A robot's wrist carries a capacitive foil that senses hands, and it needs a soft outer cover in two halves; this is the half on the +y side, and the other meets it in the plane y = 0. The wrist is an 88 mm barrel along z from −59 to a closed end at z = 77, where it has narrowed to 80 mm, with 0.35 mm of foil on it; a side outlet along +x ends in a rubber ring from x = 48, 87.2 mm across once stretched on, and the next housing turns from x = 57 on, with its own cover from x = 55. Beyond the barrel's open end another link turns, with a like ring up to z = −60 and its cover up to z = −62.5. Facing +y there are 4.2 mm holes at z = −28, 12 and 66, through walls 2.2 to 5.5 mm thick. It must stay on at 180°/s, stand wiping and bumps, and come off for service; 2,000 a year.

The cover has to be soft, let the electric field through and stretch over its own fasteners. Moulded silicone does all of that.

The inside is 88.8 mm across, which just clears the foil. The wall grows from 2.6 mm at the open end to about 5.4 mm near the middle, and the closed end is 4.6 mm thick before its shallow surface lines. The cover stops at x = 53.5 at the outlet and at z = −61 at the open end, each 1.5 mm clear of the turning cover beyond.

Three studs of 4 mm, moulded on, enter the wrist's holes. Their 5 mm barbs open behind the wall and still pull out by hand.

Along y = 0 this half carries a tongue with a 1.1 mm neck and a 1.8 mm barbed head. It runs up the back, over the end and down to the outlet, and is pressed into a groove in the other half, so the seam needs no glue there. Under the outlet it has another 6 mm, at x = 46.1 from z = −46 to −52, and the other half's designer is asked for a groove to match. Without it the halves would only butt there from z = −46 to −61, and a cloth or a bump could lift the whole strip under the outlet. Further down, the head would break into the surface line at z = −55. So the last 9 mm only butt, as they do at the back, and a cloth can still turn up these short corners. Slanted ripples, 0.8 mm deep, mark the back.

CAD program (FreeCAD, mm):

```python
"""Wrist skin left."""

import FreeCAD as App
import Part
from FreeCAD import Vector
from math import cos, radians, sin, sqrt, tan

CAP_TOP = 77
CAP_WALL = 2.2
CORE_DRAFT_ANGLE = 1
CORE_DRAFT = tan(radians(CORE_DRAFT_ANGLE))

# The wrist joint's own sizes
BARREL_R, MOUTH, STUB, BLEND, SEAM, CAP_TAPER = 44, 59, 56, 46.5, 28, 4
COLLAR, RING_R = 8, 42.7
LEDGE, ROOM_R = 6, 38.4
OUTPUT_HEIGHT = 20
SHOULDER = STUB - COLLAR
SEAT = -MOUTH + OUTPUT_HEIGHT

RING_SWELL = 0.9
SKIN_PLAY, SKIN_ROOF, SKIN_EDGE, SKIN_STEP = 0.4, 5, 5, 0.9
SKIN_MOUTH, SKIN_STUB, SKIN_STUB_R, SKIN_BLEND, SKIN_SEAM_AT = 61, 53.5, 46, 51.5, 18
SKIN_GIRTH = [(47, -SKIN_MOUTH), (49.8, 25), (47, 96)]  # radius, height
SKIN_SWEEP = [(-52, 17), (-38, 17), (-31, 21), (-24, 40), (-17, 62), (-10, 69), (4, 70), (52, 70)]  # edge of the sunk crown, seen from the side
RIPPLE_R, RIPPLE_DEPTH, RIPPLE_SLANT, RIPPLE_Z, RIPPLE_ANGLES = 3, 0.8, 35, -28, range(100, 261, 10)
RAYS, RAY_FROM, RAY_TO, BADGE_R, CROWN_LINE_R = 24, 17, 33, 13, 37
RAY_WIDTH = 1.8
CROWN_DEPTH = 0.5
SEAM_WIDTH = 1.2
SEAM_DEPTH = 0.6
STUD = 4
STUD_BARB = 5
WRIST_STUDS = (-28, 12)
CAP_STUD_DOWN = 11
LOCK_NECK, LOCK_HEAD, LOCK_TIP, LOCK_BARB_AT, LOCK_DEPTH = 1.1, 1.8, 0.7, 1, 2.4  # the barbed tongue that zips two halves together
LOCK_R = 46.1
LOCK_TOP_R = 44.2
LOCK_ENDS = 52
LOCK_UNDER = 46  # under the stub the tongue starts again here

ORIGIN = Vector(0, 0, 0)
X = Vector(1, 0, 0)
Z = Vector(0, 0, 1)


def turned(points):
    """A body of revolution about z from its half section of (radius, height)."""
    section = Part.makePolygon([Vector(r, 0, z) for r, z in points + points[:1]])
    return Part.Face(section).revolve(ORIGIN, Z, 360)


def band(inner, outer, low, high):
    return [(inner, low), (outer, low), (outer, high), (inner, high)]


def rounded_line(points, radius):
    """Edges of an open line through (x, z) points, with its corners rounded."""
    points = [Vector(x, 0, z) for x, z in points]
    edges, start = [], points[0]
    for before, corner, after in zip(points, points[1:], points[2:]):
        back = (before - corner).normalize()
        ahead = (after - corner).normalize()
        inward = (back + ahead).normalize()
        half = back.getAngle(ahead) / 2
        first = corner + back * (radius / tan(half))
        middle = corner + inward * (radius / sin(half) - radius)
        last = corner + ahead * (radius / tan(half))
        edges.append(Part.LineSegment(start, first).toShape())
        edges.append(Part.Arc(first, middle, last).toShape())
        start = last
    edges.append(Part.LineSegment(start, points[-1]).toShape())
    return edges


def full_round(across, high, fullness, angle):
    """Radius of a superellipse."""
    return (abs(cos(radians(angle)) / across) ** fullness + abs(sin(radians(angle)) / high) ** fullness) ** (-1 / fullness)


def loop(points):
    """A smooth closed wire through points."""
    curve = Part.BSplineCurve()
    curve.interpolate(Points=points, PeriodicFlag=True, Parameters=[float(i) for i in range(len(points) + 1)])
    return Part.Wire([curve.toShape()])


def flowing_stub(girth, stub_r, shoulder, reach):
    """A stub along x that flows into a barrel of radius girth(z), over reach above and below its axis."""
    rails = []
    for angle in range(180, 540, 10):  # the surface's seam lies at -y, outside the left half
        spread = full_round(girth(0) - 0.75, reach, 2.25, angle)
        y, z = spread * cos(radians(angle)), spread * sin(radians(angle))
        r = girth(z) - 0.3
        start = Vector(shoulder, stub_r * cos(radians(angle)), stub_r * sin(radians(angle)))
        end = Vector(sqrt(r * r - y * y), y, z)
        rails.append((start, Vector((r * r - y * start.y) / end.x, start.y, start.z), end))
    loops = [loop([a * (1 - s) ** 2 + b * (2 * s * (1 - s)) + c * (s * s) for a, b, c in rails]) for s in (0, 0.2, 0.4, 0.6, 0.8, 1)]
    root = loop([Vector(1, a.y * 0.9, a.z * 0.9) for a, _, _ in rails])
    flow = Part.makeLoft(loops, False, False, False, 8)
    tail = Part.makeLoft([loops[-1], root], False, True)
    skin = Part.makeCompound([Part.Face(loops[0])] + flow.Faces + tail.Faces + [Part.Face(root)])
    skin.sewShape()
    return Part.makeSolid(skin)


def room_r(z):
    return ROOM_R + CORE_DRAFT * (z - SEAT - LEDGE)


def cap_narrowing(share):
    return CAP_TAPER * (0.3 * share + 0.7 * share ** 2)


def wrist_cap_r(z):
    return BARREL_R - cap_narrowing((z - SEAM) / (CAP_TOP - SEAM))


def skin_r(z):
    (a, p), (b, q), (c, s) = SKIN_GIRTH
    return a * (z - q) * (z - s) / (p - q) / (p - s) + b * (z - p) * (z - s) / (q - p) / (q - s) + c * (z - p) * (z - q) / (s - p) / (s - q)


def skin_barrel(top, inset=0, edge=0):
    low, middle, high = [Vector(inset - skin_r(z), 0, z) for z in (-SKIN_MOUTH, 15, top)]
    rim = high
    rounding = []
    if edge:
        # The rounding touches the side from within and the flat top
        circle = Part.Circle(low, middle, high)
        centre, radius = circle.Center, circle.Radius
        across = sqrt((radius - edge) ** 2 - (top - edge - centre.z) ** 2)
        corner = Vector(centre.x - across, 0, top - edge)
        out = (corner - centre).normalize()
        high = corner + out * edge
        rim = corner + Z * edge
        rounding = [Part.Arc(high, corner + (out + Z).normalize() * edge, rim).toShape()]
    side = Part.Arc(low, middle, high).toShape()
    ends = Part.makePolygon([rim, Vector(0, 0, top), Vector(0, 0, -SKIN_MOUTH), low])
    section = Part.Wire([side] + rounding + ends.Edges)
    return Part.Face(section).revolve(ORIGIN, Z, 360)


def ripples(radius, angles, z):
    """Slanted grooves that run out as the barrel curves away under them."""
    at = Vector(radius + RIPPLE_R - RIPPLE_DEPTH, 0, z)
    groove = Part.makeCylinder(RIPPLE_R, 50, at - Z * 25).rotated(at, X, -RIPPLE_SLANT)
    return [groove.rotated(ORIGIN, Z, a) for a in angles]


def skin_stud(at, root, wall_inside):
    """A barbed stud that is pushed through a link's wall along y."""
    stud = turned([(0, root), (STUD / 2, root), (STUD / 2, wall_inside - 0.2), (STUD_BARB / 2, wall_inside - 0.2), (STUD_BARB / 2, wall_inside - 0.8), (1.5, wall_inside - 3), (0, wall_inside - 3)])
    return stud.rotated(ORIGIN, X, -90).translated(at)


def seam_lock(edges):
    """The left half's barbed tongue, along a path that sets out parallel to z."""
    # depth toward -y, across
    section = [(-0.5, LOCK_NECK / 2), (LOCK_BARB_AT, LOCK_NECK / 2), (LOCK_BARB_AT, LOCK_HEAD / 2), (LOCK_BARB_AT + 0.4, LOCK_HEAD / 2), (LOCK_DEPTH, LOCK_TIP / 2)]
    outline = [(a, -b) for a, b in section] + section[::-1]
    start = edges[0].Vertexes[0].Point
    profile = Part.makePolygon([start + Vector(b, -a, 0) for a, b in outline + outline[:1]])
    return Part.Wire(edges).makePipeShell([profile], True, False)


def wrist_skin_body():
    top = CAP_TOP + SKIN_ROOF
    seam_height = 2 * SKIN_BLEND + 4
    seam = Part.makeBox(SEAM_WIDTH, 120, seam_height, Vector(SKIN_SEAM_AT - SEAM_WIDTH / 2, -60, -seam_height / 2))
    seam = seam.cut(skin_barrel(top, SEAM_DEPTH))
    seam = seam.cut(flowing_stub(lambda z: skin_r(z) - SEAM_DEPTH, SKIN_STUB_R - SEAM_DEPTH, SKIN_STUB, SKIN_BLEND - SEAM_DEPTH))

    # the crown lies a step below the flanks
    (x0, z0), (x1, z1) = SKIN_SWEEP[0], SKIN_SWEEP[-1]
    sweep_line = rounded_line(SKIN_SWEEP, 10)
    above = Part.makePolygon([Vector(x1, 0, z1), Vector(x1, 0, top + 1), Vector(x0, 0, top + 1), Vector(x0, 0, z0)])
    crown = Part.Face(Part.Wire(sweep_line + above.Edges))
    crown = crown.translated(Vector(0, -60, 0)).extrude(Vector(0, 120, 0))

    body = skin_barrel(top).cut(crown)
    body = body.fuse(skin_barrel(top, SKIN_STEP, SKIN_EDGE)).removeSplitter()
    body = body.fuse(flowing_stub(skin_r, SKIN_STUB_R, SKIN_STUB, SKIN_BLEND)).removeSplitter()
    body = body.cut(seam)
    body = body.cut(ripples(skin_r(RIPPLE_Z), RIPPLE_ANGLES, RIPPLE_Z))
    body = body.cut(turned(band(skin_r(-SKIN_MOUTH) - 0.2, 55, -SKIN_MOUTH + 5, -SKIN_MOUTH + 6)))  # cuff line

    # rim line, badge field and rays on the end face
    floor = Vector(0, 0, top - CROWN_DEPTH)
    rim_line = Part.makeCylinder(CROWN_LINE_R + SEAM_WIDTH, CROWN_DEPTH, floor).cut(Part.makeCylinder(CROWN_LINE_R, CROWN_DEPTH, floor))
    badge = Part.makeCylinder(BADGE_R, CROWN_DEPTH, floor)
    ray = Part.makeBox(RAY_TO - RAY_FROM, RAY_WIDTH, CROWN_DEPTH, floor + Vector(RAY_FROM, -RAY_WIDTH / 2, 0))
    rays = [ray.rotated(ORIGIN, Z, (i + 0.5) * 360 / RAYS) for i in range(RAYS)]
    return body.cut([rim_line, badge] + rays)


def wrist_skin_room():
    r, top = BARREL_R + SKIN_PLAY, CAP_TOP + SKIN_PLAY
    room = turned([(0, -SKIN_MOUTH - 5), (r, -SKIN_MOUTH - 5), (r, top - 20), (r - 2, top - 3), (r - 5, top), (0, top)]).rotated(ORIGIN, Z, 180)
    room = room.fuse(flowing_stub(lambda z: r, RING_R + SKIN_PLAY, SHOULDER + SKIN_PLAY, BLEND + 1))
    room = room.fuse(Part.makeCylinder(RING_R + RING_SWELL, 12, Vector(SHOULDER, 0, 0), X))
    return room.removeSplitter()


def wrist_skin_studs():
    high = CAP_TOP - CAP_STUD_DOWN
    walls = [(z, room_r(z)) for z in WRIST_STUDS] + [(high, wrist_cap_r(high) - CAP_WALL - 0.5)]
    return [skin_stud(Vector(0, 0, z), BARREL_R + 2, inside) for z, inside in walls]


def wrist_skin_locks():
    """Up the back, over the crown and down to the stub, and a short length under it."""
    knee, crown = CAP_TOP - 20, CAP_TOP + SKIN_ROOF / 2
    path = rounded_line([(-LOCK_R, -LOCK_ENDS), (-LOCK_R, knee), (-LOCK_TOP_R, crown), (LOCK_TOP_R, crown), (LOCK_R, knee), (LOCK_R, LOCK_ENDS)], 6)
    under = Part.LineSegment(Vector(LOCK_R, 0, -LOCK_UNDER), Vector(LOCK_R, 0, -LOCK_ENDS)).toShape()
    return [seam_lock(path), seam_lock([under])]


# The halves meet in the plane of the link's two axes
left = Part.makeBox(200, 100, 200, Vector(-100, 0, -100))
half = wrist_skin_body().cut(wrist_skin_room()).common(left)
result = half.multiFuse(wrist_skin_studs() + wrist_skin_locks()).removeSplitter()
Part.show(result)
```
